We need the upper part of a piston for a 14 mm air cylinder, pushing 108 N at 0.7 MPa. One M4 low-head screw, on a 7 mm seal washer 1 mm thick, runs down through it into the rod. Below it are stacked a ring magnet of 11 x 6.6 x 2 mm, with a guide ring around it, and then a clamping disc with a 6.5 mm pilot recess 0.8 mm deep; the brittle magnet must not carry the screw's load. A soft washer, 8.2 mm inside, 11 mm outside and 1 mm thick, with a 1.5 mm gap cut through one side for the air, is glued on top and meets the cylinder's closed end. A 4.2 mm air hole enters the bore 1.7 mm below that end and must stay open when the piston is up. Yearly need: 48.

Every feature is round about one axis, so it is turned from 6061 in small batches.

The sealing part is 13.6 mm across, 0.2 mm clear of the bore all round, because the guide ring does the guiding. Its groove is 2 mm wide with a 10 mm floor, for a double-lip seal.

With the piston up, the air hole's centre lies 0.7 mm below the top face. The top 2.6 mm is therefore cut down to 11.5 mm, so air can get round and over the piston, and the seal stays below the hole. That waist still backs the whole soft washer.

A 6.47 mm spigot, 3 mm long, passes through the magnet and bottoms in the disc's recess. It leaves 2.2 mm for the 2 mm magnet, so the clamp load runs through aluminium. The 7.3 mm counterbore is 4 mm deep and sinks the screw head and its seal below the top face.

The part in OpenSCAD (millimetres):

```openscad
// Lift piston. Origin in its top face.

$fn = 96;

BREAK = 0.2;
PISTON_GROOVE_W = 2;
PISTON_GROOVE_H = 2;
LIFT_BORE = 14;
PISTON_D = 13.6;
PISTON_L = 6.1;
PISTON_SEAL_Z = -4.4;
PISTON_WAIST_D = 11.5;
PISTON_WAIST_L = 2.6;
PISTON_MAGNET = [6.6, 11, 2];  // the wear ring lies over the magnet
PISTON_SPIGOT_D = 6.47;
PISTON_COUNTERBORE = [7.3, 4];
PISTON_HOLE = 4.2;
HALF_L = 3;
HALF_PILOT = [6.5, 0.8];
MAGNET_PLAY = 0.2;
PISTON_STACK = PISTON_L + MAGNET_PLAY + PISTON_MAGNET[2] + HALF_L;
SPIGOT_END = HALF_L - HALF_PILOT[1] - PISTON_STACK;
eps = 0.01;

// A flat-bottomed or through hole, down from the top face.
module bore(d, depth) {
    translate([0, 0, -depth])
        cylinder(d = d, h = depth + eps);
}

// A body of revolution about z through [diameter, z].
module turned(profile) {
    rotate_extrude()
        polygon([for (p = profile) [p[0] / 2, p[1]]]);
}

// Profile points of a square groove about z, rising.
function groove(d_from, d_to, z, width) = [
    [d_from, z - width / 2],
    [d_to, z - width / 2],
    [d_to, z + width / 2],
    [d_from, z + width / 2]
];

// Profile points of an outside diameter with both edges broken.
function rim(d, z0, z1, edge, between = []) = concat(
    [[d - 2 * edge, z0], [d, z0 + edge]],
    between,
    [[d, z1 - edge], [d - 2 * edge, z1]]
);

seal = groove(PISTON_D, LIFT_BORE - 2 * PISTON_GROOVE_H, PISTON_SEAL_Z, PISTON_GROOVE_W);

difference() {
    turned(concat(
        [[0, SPIGOT_END], [PISTON_SPIGOT_D, SPIGOT_END], [PISTON_SPIGOT_D, -PISTON_L]],
        rim(PISTON_D, -PISTON_L, -PISTON_WAIST_L, BREAK, seal),
        [[PISTON_WAIST_D, -PISTON_WAIST_L], [PISTON_WAIST_D, 0], [0, 0]]
    ));
    bore(PISTON_HOLE, -SPIGOT_END + eps);
    bore(PISTON_COUNTERBORE[0], PISTON_COUNTERBORE[1]);
}
```
